- Carries the rotor of a servomotor and drives the machine, in both directions at 3,000 rpm.
- Datum: mounting face, z rearward.
- Coupling: plain end 14 k6, z -34 to -3, M5 centre thread.
- Seal sleeve, pressed on, z -0.5 to 4.8, bore 16.97; circlip for 17 mm before it.
- Front bearing, bore 17, z 4.8 to 16.8; shoulder at most 24.4 mm across.
- Rotor core with end plates, bore 20, z 24.5 to 61.5; the core has a key 4 wide and 1 high.
- Rear bearing, bore 12, from z 65, 10 wide; shoulder at most 18.4 mm.
- Resolver rotor, bore 9.52, z 78.6 to 94.6, on a 3 x 3 x 10 key, held by an M8 locknut 9.2 high.
- Cover wall at z 105.5.
- 370 N radial at z -18.5, 70 N axial, 6 N m. 1,500 a year.

Bending reaches 22 MPa under the front bearing (370 x 29.3 / 482) and 21 MPa at the 14 mm end's sharp shoulder. C45 bears that, notch included; a separate sleeve takes the seal's wear.

The order of fitting shapes the steps. A 23 mm collar from z 16.8 to 24.5 stops the bearing on one side and the rotor on the other. From there the diameters only fall: 17 and 14 to the front; 20, 17.5, 12, 9.5 and M8 to the rear. Every part goes on from its own end, over a 0.5 mm lead-in.

The core's seat is 20.06 mm for a press fit, with a keyway 1.2 deep that opens to the rear. The resolver's seat is 9.5 mm, a sliding fit, so that it can be replaced. The tail ends at z 104.5, 1 mm short of the cover.

The shaft is turned from both ends. Once the keyways are milled, the seats are ground in one holding, so that they run true to each other.

CAD program (FreeCAD, mm):

```python
"""Shaft."""

import math
import FreeCAD as App
import Part
from FreeCAD import Vector

K6 = 0.01  # a ground seat over its nominal size
SLIP = 0.02  # a bought ring that slides in its seat
PRESS = 0.06  # core and balancing plates on the shaft; the brass plates still grip when the rotor is hot
LEAD_IN = 0.5
PILOT_H = 3
SEAL_W = 4
SEAL_STOP_T = 0.8
FRONT_BEARING, REAR_BEARING = (17, 40, 12, 24.4, 6.75), (12, 32, 10, 18.4, 5.95)
FRONT_BEARING_Z = SEAL_W + SEAL_STOP_T
COLLAR_Z = FRONT_BEARING_Z + FRONT_BEARING[2]
WAVE_H = 1.6
SEAM_Z = 65
STACK_Z = 27
CORE_BORE = 20
KEY_W = 4
KEYWAY_DEPTH = 1.2
PLATE_T = 2.5
END_D, TIP_Z, SHOULDER_Z = 14, -34, -PILOT_H
CENTRE_M, CENTRE_DEPTH, CENTRE_DRILL_D, CENTRE_DRILL_DEPTH, CENTRE_MOUTH_D = 5, 12.5, 4.2, 16, 6
SLEEVE_Z = -0.5
CLIP_GROOVE_D = 16.2
CLIP_GROOVE_W = 1.1
COLLAR_D, REAR_COLLAR_D, CORE_SEAT_END = 23, 17.5, 62.5
TAIL_M, TAIL_RELIEF_D, TAIL_RELIEF_W, TAIL_END, TAIL_CENTRE_D = 8, 6.2, 2.5, 104.5, 2.5
REAR_BEARING_Z = SEAM_Z
REAR_SEAT_END = REAR_BEARING_Z + REAR_BEARING[2] + WAVE_H
RESOLVER_L = 16
RESOLVER_BORE = 9.52
RESOLVER_Z = REAR_SEAT_END + 2
RESOLVER_KEY_W = 3
RESOLVER_KEY_L = 10
RESOLVER_KEY_SUNK = 1.8
RESOLVER_KEY_X, RESOLVER_KEY_Z = (RESOLVER_BORE - SLIP) / 2 - RESOLVER_KEY_SUNK, RESOLVER_Z + (RESOLVER_L - TAIL_RELIEF_W) / 2


def half_section(points):
    """A half section from its (radius, z) corners, to be revolved about z."""
    corners = [Vector(r, 0, z) for r, z in points]
    return Part.Face(Part.makePolygon(corners + corners[:1]))


def tube_section(inside, outside, z0, z1):
    a, b = inside / 2, outside / 2
    return half_section([(a, z0), (b, z0), (b, z1), (a, z1)])


def revolved(section):
    return section.revolve(Vector(0, 0, 0), Vector(0, 0, 1), 360)


def slot(x, z0, z1, width, depth):
    """A round-ended slot along z between its end centres, from x outward."""
    r = width / 2
    a, b, c, d = Vector(x, -r, z0), Vector(x, -r, z1), Vector(x, r, z1), Vector(x, r, z0)
    outline = [
        Part.LineSegment(a, b),
        Part.Arc(b, Vector(x, 0, z1 + r), c),
        Part.LineSegment(c, d),
        Part.Arc(d, Vector(x, 0, z0 - r), a),
    ]
    return Part.Face(Part.Wire([e.toShape() for e in outline])).extrude(Vector(depth, 0, 0))


def blind_hole(d, depth, drill_d, drill_depth, point=140):
    """A hole from z = 0 into -z: its thread at the major diameter, then the drill's run-on and point."""
    tip = drill_depth + drill_d / 2 / math.tan(math.radians(point / 2))
    steps = [(d / 2, -depth), (drill_d / 2, -depth)] if d > drill_d else []
    return revolved(half_section([(0, 0), (d / 2, 0), *steps, (drill_d / 2, -drill_depth), (0, -tip)]))


def facing_front(z):
    """A face at z that looks toward the shaft's end, with x and y as in the motor."""
    return lambda x, y: App.Placement(Vector(x, y, z), App.Rotation(Vector(1, 0, 0), 180))


def shaft_steps():
    """The shaft from tip to tail as (diameter, from z, to z)."""
    tip, plate, rotor_end = TIP_Z, STACK_Z - PLATE_T, RESOLVER_Z + RESOLVER_L
    return [(END_D + K6, tip, SHOULDER_Z), (FRONT_BEARING[0] + K6, SHOULDER_Z, COLLAR_Z), (COLLAR_D, COLLAR_Z, plate), (CORE_BORE + PRESS, plate, CORE_SEAT_END),
            (REAR_COLLAR_D, CORE_SEAT_END, REAR_BEARING_Z), (REAR_BEARING[0] + K6, REAR_BEARING_Z, RESOLVER_Z), (RESOLVER_BORE - SLIP, RESOLVER_Z, rotor_end - TAIL_RELIEF_W), (TAIL_M, rotor_end - TAIL_RELIEF_W, TAIL_END)]


def shaft_profile():
    """(radius, z) from tip to tail; each step has a lead-in at the end that its parts go on from."""
    points = []
    for d, z0, z1 in shaft_steps():
        r = d / 2
        if z0 < COLLAR_Z:
            points += [(r - LEAD_IN, z0), (r, z0 + LEAD_IN), (r, z1)]
        elif d == COLLAR_D:
            points += [(r, z0), (r, z1)]
        else:
            points += [(r, z0), (r, z1 - LEAD_IN), (r - LEAD_IN, z1)]
    return points


tip, rotor_end = TIP_Z, RESOLVER_Z + RESOLVER_L
shaft = revolved(half_section([(0, tip), *shaft_profile(), (0, TAIL_END)]))
shaft = shaft.cut(revolved(tube_section(CLIP_GROOVE_D, COLLAR_D, SLEEVE_Z - CLIP_GROOVE_W, SLEEVE_Z)))
shaft = shaft.cut(revolved(tube_section(TAIL_RELIEF_D, COLLAR_D, rotor_end - TAIL_RELIEF_W, rotor_end)))

# for the core's key, open to the rear
shaft = shaft.cut(slot(CORE_BORE / 2 - KEYWAY_DEPTH, STACK_Z, REAR_BEARING_Z, KEY_W, 2 * KEYWAY_DEPTH))

# for the resolver's key, P9
key_w = RESOLVER_KEY_W - SLIP
reach = (RESOLVER_KEY_L - key_w) / 2
shaft = shaft.cut(slot(RESOLVER_KEY_X, RESOLVER_KEY_Z - reach, RESOLVER_KEY_Z + reach, key_w, RESOLVER_KEY_W))

centre = blind_hole(CENTRE_M, CENTRE_DEPTH, CENTRE_DRILL_D, CENTRE_DRILL_DEPTH)
shaft = shaft.cut(centre.transformed(facing_front(tip)(0, 0).toMatrix()))
mouth_r = CENTRE_MOUTH_D / 2
shaft = shaft.cut(Part.makeCone(mouth_r, 0, mouth_r / math.tan(math.radians(30)), Vector(0, 0, tip)))

# the tailstock's centre
tail_centre_h = TAIL_CENTRE_D * math.cos(math.radians(30))
shaft = shaft.cut(Part.makeCone(0, TAIL_CENTRE_D / 2, tail_centre_h, Vector(0, 0, TAIL_END - tail_centre_h)))

result = shaft.removeSplitter()
Part.show(result)
```
